Loose cables lie beside a spinning shaft inside a robot's shoulder, between a brake and a reducer. A fixed guard must keep them off. Measure from the brake's back face toward the reducer.

- Brake: bore 23 mm, free for 13 mm inward before its spinning hub.
- On the brake's back, three M3 screw heads, 5.5 across, and a 2.5 mm lead share a 48 mm circle. No thread is free.
- Shaft: 14 mm across, with a flange 37 across from 4.5 to 13; screw heads on the flange begin at 2.8.
- Reducer housing: starts at 16.5.
- Shaft speed: up to 1000 rpm. The shaft is already in place, with a key 5 mm wide that stands 2 mm out of it, when brake and guard slide over its free end together.
- Cables press with a few newtons at most.
- Needed: 100 a year.

Two diameters fix the room: the 37 mm flange inside, and the brake's screw heads outside, which begin at 42.5 mm. A cup 42 mm across with a 1.5 mm wall fits between them and leaves 1 mm round the flange.

The cup is 16 mm long and stops 0.5 mm short of the reducer, a gap too small for any cable. Its floor is also 1.5 mm thick and stays more than 1 mm from the flange's screw heads.

With no thread to use, the guard holds by a spigot 22.88 mm across and 8 mm long, bonded into the brake's bore. This ends 5 mm before the brake's hub. The 20.5 mm hole through it clears the shaft by 3.25 mm a side, and passes over the corners of the key with 0.9 mm to spare.

I turn it from 6061 bar, which holds these thin walls round and needs no tooling. The open end is chamfered for the cables' sake.

CAD program (FreeCAD, mm):

```python
"""Shoulder guard."""

import math

import FreeCAD as App
import Part
from FreeCAD import Vector

LEAD = 0.5  # lead-in chamfers
EASY = 0.12  # play of a wide spigot that only has to find its place

# hollow strain wave units
UNIT20_DEPTH = 25.5
UNIT20_LOW = -31.5

BRAKE_LENGTH = 29
BRAKE_BORE = 23
J2_MOTOR = -82
BRAKE_SEAT = 27
J2_SEAT = 16

# round each input shaft, from the brake to the reducer
GUARD_D = 42
GUARD_WALL = 1.5
GUARD_BORE = 20.5
GUARD_SPIGOT = 8
GUARD_GAP = 0.5


def broken(points):
    """A profile of (r, z) or (r, z, chamfer), with its chamfers worked out."""
    out = []
    for k, (r, z, *cut) in enumerate(points):
        for r2, z2, *_ in (points[k - 1], points[(k + 1) % len(points)]) if cut else ():
            share = cut[0] / math.hypot(r2 - r, z2 - z)
            out.append((r + (r2 - r) * share, z + (z2 - z) * share))
        out += [] if cut else [(r, z)]
    return out


def half_section(points):
    """The face of a round piece, in XZ."""
    corners = [Vector(r, 0, z) for r, z in broken(points)]
    return Part.Face(Part.makePolygon(corners + corners[:1]))


J2_SHAFT_L = J2_SEAT + UNIT20_LOW - J2_MOTOR
BRAKE_BACK = BRAKE_SEAT + BRAKE_LENGTH

r = GUARD_D / 2
inner = GUARD_BORE / 2
spigot = (BRAKE_BORE - EASY) / 2
end = J2_SHAFT_L - UNIT20_LOW - UNIT20_DEPTH - GUARD_GAP - BRAKE_BACK

profile = half_section([
    (inner, -GUARD_SPIGOT, 0.3),
    (spigot, -GUARD_SPIGOT, LEAD),
    (spigot, 0),
    (r, 0, LEAD),
    (r, end, 0.3),
    (r - GUARD_WALL, end, LEAD),
    (r - GUARD_WALL, GUARD_WALL),
    (inner, GUARD_WALL, 0.3),
])
guard = profile.revolve(Vector(0, 0, 0), Vector(0, 0, 1), 360)

result = guard
Part.show(result)
```
